Datum: the valve's mid-plane across the flow, and the port axis.
- Job: closes the back of the gate pocket in a UHV valve body.
- Seat half of the body: meets this part on a plane 4.5 mm from the mid-plane. Its outline there is 71 mm round the port axis, with a neck 66 mm wide up to 65.15 mm. The neck's passage is 59 mm wide.
- Gate: reaches 5 mm from the mid-plane, slides 45 mm up the neck, and needs 0.5 mm of play.
- Port flange: 40 mm bore, spigot 43.95 mm by 1.5 mm, shoulder 13 mm from the mid-plane.
- Flange bar: joined to the neck's flat side, 7.5 mm from the mid-plane, from 58 mm up.
- Bonnet: seals on the neck's end, 65.15 mm up, through a copper gasket 0.5 mm thick. Its knife edge presses there with 160 N/mm.
- Loads: 1 bar from outside or from inside; 400 N from the gate, round the port; 500 N along the flow and 30 Nm from the line, through the port flange.
- 1e-10 mbar, baked at 250 °C, no trapped gas.
- 500 a year.

A porous wall would ruin the vacuum, so this is milled from 304L plate, not cast, and electropolished.

The inside is relieved to 5.5 mm from the mid-plane, 1 mm deeper than the joint. That gives the gate its 0.5 mm. The relief is 65 mm round the port and 59 mm wide in the neck, so the cover touches the seat half only at its rim and no gas is caught between two flat faces. The rim left over is 3 mm wide round the hub and 3.5 mm along the neck, narrow enough to weld right through.

The neck wall is 2 mm thick. Taken as a clamped strip over the full 59 mm, it sees 0.5 × 0.1 × (59/2)² = 44 MPa at 1 bar. At the neck's end the bonnet's 160 N/mm press it with 160 / 2 = 80 MPa. 304L yields above 100 MPa even at 250 °C, so it holds both. The two don't add up: the flange bar stiffens the top 7 mm of the wall, and its welds take the press out again there. Round the port the metal grows to the 13 mm face, with a socket of 44 by 1.5 mm that centres the flange. That leaves 7.5 mm of metal over the relief. At worst the gate's 400 N, the line's 500 N and its 30 Nm, a couple over 55 mm, load the 10.5 mm wide strip between socket and neck with 900 / 2 + 30 000 / 55 = 995 N. Spread over 59 mm, and with the strip's ends free, they bend it with 995 × 59 / 8 / (10.5 × 7.5² / 6) = 75 MPa, which it holds too.

The part in build123d (millimetres):

```python
"""Body cover. x runs up the neck from the port axis, z along the flow, outward from the mid-plane."""

from build123d import *

BORE = 40  # the KF 50 ports funnel down to the gate of the DN 40 size
NECK_W, NECK_T, NECK_R = 66, 15, 3
HUB_D, HUB_T, HUB_R = 71, 19, 5
BOSS_D, BOSS_FACE, BOSS_R, BLEND = 66, 13, 3, 2
SPLIT = NECK_T / 2 - NECK_R  # the seam lies off the middle, so that the seat is in one piece
SLOT_W, SLOT_T, RELIEF_D = 59, 11, 65  # gate pocket, and pumping gap inside the seam
SOCKET_D, SOCKET_H = 44, 1.5  # centres a port flange
BAR_Z = 58
BAR_T = 7.5
BONNET_Z = BAR_Z + BAR_T
GASKET_T = 0.5
BITE = 0.15  # how deep the bonnet's knife edge sinks into the copper gasket on the neck's end
HEEL_H = GASKET_T - BITE
NECK_TOP = BONNET_Z - HEEL_H
CUT = Mode.SUBTRACT


def relief_outline(top):
    with BuildSketch() as s:
        Circle(RELIEF_D / 2)
        Rectangle(top, SLOT_W, align=(Align.MIN, Align.CENTER))
    return s.sketch


def shell(seam):
    """Hub and neck from the seam outward, with the opening and the flange's socket."""
    with BuildPart() as p:
        with BuildSketch(Plane.XZ.rotated((0, 0, 180))) as s:
            RectangleRounded(HUB_D, HUB_T, HUB_R)
            RectangleRounded(BOSS_D, 2 * BOSS_FACE, BOSS_R)
            fillet([v for v in s.vertices() if abs(v.X - BOSS_D / 2) < 0.01 and abs(v.Y) < HUB_T / 2], BLEND)
            split(bisect_by=Plane.YZ)
        revolve()
        with BuildSketch(Plane.YZ):
            RectangleRounded(NECK_W, NECK_T, NECK_R)
        extrude(amount=NECK_TOP)
        fillet([e for e in p.edges() if 0 < e.bounding_box().min.X and e.bounding_box().max.X < HUB_D / 2], BLEND)
        split(bisect_by=Plane.XY.offset(seam))
        with Locations((0, 0, BOSS_FACE)):
            CounterBoreHole(BORE / 2, SOCKET_D / 2, SOCKET_H)
    return p.part


with BuildPart() as p:
    add(shell(SPLIT))
    extrude(relief_outline(NECK_TOP), SLOT_T / 2, mode=CUT)

result = p.part
```
